A 63 A industrial plug needs a contact that carries current from its terminal to the socket's sleeve. Distances are measured from the front of the insulating floor it stands in.

- In front: 8 mm in diameter, 66 mm long, with a nose that opens a sprung sleeve.
- Floor: 3 mm thick with an 8.2 mm hole. The pin must not pull out forward.
- Behind: a chamber at least 11.2 mm wide. A stop lies 49 mm back, with a slot 3.4 x 8.2 mm in its last 3.7 mm.
- Terminal: a steel frame from 31 to 45 mm back, with a window 8 mm wide and 10.25 mm high. The pin's end passes through it and must leave 7.2 mm for the core. An M6 screw presses on the end with 3,000 N.
- About 55 N along the axis either way; damp air.
- 160,000 pieces a year.

Current, wear and a clamped terminal all point to one piece of free-cutting brass, turned from bar and nickel-plated against damp.

The bar is 10 mm, left at full size as the collar. It bears on the floor round the 8.2 mm hole, over about 26 mm², so 55 N gives only 2 MPa. The collar runs back to 30.7 mm, just ahead of the frame, and keeps the full section up to the terminal.

The tail is turned to 7.8 mm, to pass the 8 mm window, then milled to flats 3 mm apart. That leaves the core its 7.2 mm. The flats also stop the pin from turning in the slot. The tail's 23 mm² carries 2.8 A/mm² and the contact's 50 mm² carries 1.3 A/mm².

The nose has a 2 mm radius to open the sleeve. The tail ends 0.1 mm short of the stop, so the pin floats a little without rattling far.

The model, in CadQuery:

```python
"""Phase pin."""

import cadquery as cq

PHASE_D = 8
PHASE_L = 66
CARRIER_L = 49
PLATE_T = 3
PHASE_BAR = 10
TAIL_D, TAIL_T, TAIL_L, PIN_CHAMFER = 7.8, 3, 18.2, 0.3
PIN_END = 0.1 - CARRIER_L


def pin_blank(d, bar, length, end, tail_d):
    """A round-nosed pin with a long collar behind the carrier's floor."""
    r, collar, tail_r = d / 2, bar / 2, tail_d / 2
    nose = d / 4
    return (
        cq.Workplane("XZ")
        .moveTo(0, end)
        .lineTo(tail_r - PIN_CHAMFER, end)
        .lineTo(tail_r, end + PIN_CHAMFER)
        .lineTo(tail_r, end + TAIL_L)
        .lineTo(collar, end + TAIL_L)
        .lineTo(collar, -PLATE_T)
        .lineTo(r, -PLATE_T)
        .lineTo(r, length - nose)
        .tangentArcPoint((r - nose, length), relative=False)
        .lineTo(0, length)
        .close()
        .revolve(360, (0, 0), (0, 1))
    )


d = PHASE_D
bar = PHASE_BAR
length = PHASE_L

flats = (
    cq.Workplane("XY", origin=(0, 0, PIN_END))
    .pushPoints([(-(TAIL_T + TAIL_D) / 2, 0), ((TAIL_T + TAIL_D) / 2, 0)])
    .rect(TAIL_D, TAIL_D)
    .extrude(TAIL_L)
)

result = pin_blank(d, bar, length, PIN_END, TAIL_D).cut(flats)
```
